One servo works both fingers of a robot gripper: this crank moves the first finger and turns a second crank that moves the other. It sits on a servo horn, 20 mm across, with M2.5 threads on a 14 mm circle and a centre screw whose head is 7.5 mm across and must stay reachable. The finger's pin, a plain shank of 3.96 mm, is 30 mm from the horn's axis and leaves 3.7 mm of length for the crank. The second crank's axis is 28.5 mm away, square to the tool's direction; its rim has teeth of module 1.5, 19 to the full circle, 20° pressure angle. Both cranks swing in opposite senses from 1.5° to 80° outward from the tool's direction. If one finger jams, either crank may take the full 1.67 N m. The gripper works dry and is built 2,000 times a year.

Arm and gear can be one flat piece, so I cut it from 3 mm 5052 sheet, which fits the pin's 3.7 mm. The laser makes the blank and a cutter mills the teeth, because a laser's edge is too rough for a running flank.

Only part of the rim meshes. Seven teeth between eight gaps cover 133°, while the line of centres sweeps 78.5°; more than one pitch is left at each end. Backlash is 0.3 mm, half of it from each crank. If the other finger jams, the teeth carry 1670 / 14.25 = 117 N, and with a form factor of 0.314 the root sees 117 / (3 × 1.5 × 0.314) = 83 MPa, which the alloy bears.

The arm is 8 mm wide and blends into the rim with 4 mm radii. The pin's hole is reamed to 4.03. An 8 mm hole clears the centre screw, and two M2.5 screws take 1670 / 14 = 119 N each.

The part in CadQuery (millimetres):

```python
"""Drive crank."""

from math import acos, atan2, cos, degrees, radians, sin, tan
import cadquery as cq

THICK = 3
CLEAR = {2: 2.2, 2.5: 2.7, 3: 3.3, 4: 4.3}
HORN_R, HORN_SCREW = 7, 2.5
HORN_ACCESS = 8
MODULE, TEETH, BACKLASH, TOOTH_GAPS, FIRST_GAP = 1.5, 19, 0.15, 7, 76
GEAR_X = MODULE * TEETH / 2
GEAR_TIP, GEAR_ROOT = GEAR_X + MODULE, GEAR_X - 1.25 * MODULE
CRANK = 30
CRANK_W = 8
CRANK_BLEND = 4
PIVOT_HOLE = 4.03  # reamed, with room for the anodising
BUSH_D = 5


def polar(r, angle):
    return r * cos(radians(angle)), r * sin(radians(angle))


def turned(point, angle):
    """A point turned about the origin."""
    (x, y), (c, s) = point, polar(1, angle)
    return x * c - y * s, x * s + y * c


def tooth_gap():
    """Points on one flank of the involute gap that lies on the x axis, from the base circle outward, and the middle of its round root."""
    base = GEAR_X * cos(radians(20))
    involute = lambda a: tan(a) - a
    half = lambda r: 90 / TEETH + degrees(BACKLASH / 2 / GEAR_X + involute(acos(base / r)) - involute(radians(20)))
    return [polar(r, half(r)) for r in (base, GEAR_X + 0.3, GEAR_TIP + 0.3)], (GEAR_ROOT, 0)


def gap_angles(side):
    """Where the gaps lie; the arm points to +y. The right crank (side 1) has them on its left, half a pitch on."""
    return [90 + side * (FIRST_GAP + (k + (side - 1) / 4) * 360 / TEETH) for k in range(TOOTH_GAPS + (side < 0))]


def gear_outline(side):
    """The root circle with the teeth on it, their tips left long; it starts and ends in the middle of a gap."""
    flank, root = tooth_gap()
    enter = [(x, -side * y) for x, y in flank]
    leave = [(x, side * y) for x, y in flank]

    # middle of each half of the round root
    x, y = flank[0]
    root_r = ((x - GEAR_ROOT) ** 2 + y**2) / (2 * (x - GEAR_ROOT))
    turn = atan2(y, GEAR_ROOT + root_r - x) / 2
    mid_x, mid_y = GEAR_ROOT + root_r * (1 - cos(turn)), root_r * sin(turn)

    angles = gap_angles(side)
    first, last = angles[0], angles[-1]
    outline = (
        cq.Workplane("XY")
        .moveTo(*turned(root, first))
        .threePointArc(turned((mid_x, side * mid_y), first), turned(leave[0], first))
        .threePointArc(turned(leave[1], first), turned(leave[2], first))
    )
    for a in angles[1:]:
        outline = (
            outline.lineTo(*turned(enter[2], a))
            .threePointArc(turned(enter[1], a), turned(enter[0], a))
        )
        if a != last:
            outline = (
                outline.threePointArc(turned(root, a), turned(leave[0], a))
                .threePointArc(turned(leave[1], a), turned(leave[2], a))
            )
    return (
        outline.threePointArc(turned((mid_x, -side * mid_y), last), turned(root, last))
        .threePointArc(polar(GEAR_ROOT, (first + last) / 2 + 180), turned(root, first))
        .close()
    )


side = -1

gear = gear_outline(side).extrude(THICK).intersect(cq.Workplane("XY").circle(GEAR_TIP).extrude(THICK))
arm = cq.Workplane("XY").center(0, CRANK / 2).slot2D(CRANK + CRANK_W, CRANK_W, 90).extrude(THICK)

plate = (
    gear.union(arm)
    .edges("|Z")
    .edges(cq.selectors.BoxSelector((-CRANK_W, 0, 0), (CRANK_W, GEAR_ROOT, THICK)))
    .fillet(CRANK_BLEND)
)
plate = (
    plate.faces(">Z")
    .workplane(origin=(0, 0, THICK))
    .hole(BUSH_D if side > 0 else HORN_ACCESS)
    .pushPoints([(0, CRANK)])
    .hole(PIVOT_HOLE)
    .pushPoints([(0, HORN_R), (0, -HORN_R)])
    .hole(CLEAR[HORN_SCREW])
)

result = plate
```
